The part swings a toothed block into ratchet strips on a column when a lifting carriage starts to fall.

- Datum: pivot axis; x points away from the column's centre line, z up.
- Pivot pin: 19.94 mm, with 12.5 mm between the carriage plate and the pin's head.
- Toothed block, 32 wide and 41 high, fixed to the part's face: its lower inner corner is at x = 18.6, z = 128.7 when engaged. It swings out 3.3 degrees when held off.
- In a fall the carriage lands on the block after 0.25 mm. The pin must not take that blow.
- A release piece holds the arm's end up at x = -127, level with the pivot.
- Spring: 8 mm outside, 40 long, 170 N, pressing down at x = -85 from a seat at z = 49.
- A solid cheek fills the space beyond x = 26 below z = 72. Above that a notch is open to x = 70, with a roof at z = 162 or higher.
- Flux dust, rare movement. 30 a year.

This lever only has to place the toothed block; the block itself passes the fall from carriage to ratchet. The eye is therefore bored 20.6 mm, loose on its pin by 0.33 mm each way. That is more than the 0.25 mm after which the carriage lands, so the pin is spared.

The lever is laser cut from 12 mm wear plate of 450 HB, which leaves 0.5 mm of side play and resists wear at the eye and the arm's end. From the pivot its outer edge rises straight for 70 mm, then leans outward at 45 degrees to pass the cheek's corner and enter the notch, where a broad head backs the block.

The arm ends in a 20 mm round, so it bears in the same way at any angle. A blind seat, 8.5 mm wide and 5 deep, keeps the spring in place. The release piece holds only 170 x 85 / 127 = 114 N, so it lets go easily.

The model, in build123d:

```python
"""Pawl."""

from build123d import *

ARREST_T = 12
ARREST_PLAY = 0.25
PAWL_ARM = 127
PAWL_EYE = 20.6
PAWL_SPRING_X = -85
PAWL_SPRING_Z = 9
CUT = Mode.SUBTRACT
FACING = {"+Z": Rot(0, 0, 0), "-Z": Rot(180, 0, 0), "+X": Rot(0, 90, 0), "-X": Rot(0, -90, 0), "+Y": Rot(-90, 0, 0), "-Y": Rot(90, 0, 0)}


def facing(way, x=0, y=0, z=0):
    """A place whose own z points that way."""
    return Pos(x, y, z) * FACING[way]


def ends(span):
    return tuple(sorted(span)) if isinstance(span, tuple) else (-span / 2, span / 2)


def pad(axis, sketch, span, mode=Mode.ADD):
    """Extrudes a sketch over a span of the axis."""
    low, high = ends(span)
    plane = {"X": Plane.YZ.offset(low), "Y": Plane.XZ.offset(-high), "Z": Plane.XY.offset(low)}[axis]
    extrude(plane * sketch, amount=high - low, dir=plane.z_dir, mode=mode)


def rod(axis, d, span, *spots, mode=Mode.ADD):
    low, high = ends(span)
    with Locations(*[facing("+" + axis, *point(axis, (low + high) / 2, spot)) for spot in spots or [(0, 0)]]):
        Cylinder(d / 2, high - low, mode=mode)


def point(axis, along, spot):
    k = "XYZ".index(axis)
    return [*spot[:k], along, *spot[k:]]


def hole(axis, d, span, *spots):
    rod(axis, d, span, *spots, mode=CUT)


def prism(axis, corners, span, r=0, mode=Mode.ADD):
    with BuildSketch() as outline:
        Polygon(*corners, align=None)
        if r:
            fillet(outline.vertices(), r)
    pad(axis, outline.sketch, span, mode)


flat, neck = (ARREST_PLAY, ARREST_PLAY + ARREST_T), 20 - PAWL_ARM
with BuildPart() as pawl:
    prism("Y", [(-PAWL_ARM, -6), (neck, -6), (-18, -19), (18, -19), (18, 70), (64, 116), (66, 158), (14, 166), (-18, 40), (-40, 14), (neck + 10, 14), (neck, 6), (-PAWL_ARM, 6)], flat, r=4)
    rod("Y", 20, flat, (-PAWL_ARM, 0))
    hole("Y", PAWL_EYE, flat)
    hole("Z", 8.5, (PAWL_SPRING_Z, 15), (PAWL_SPRING_X, sum(flat) / 2))

result = pawl.part
```
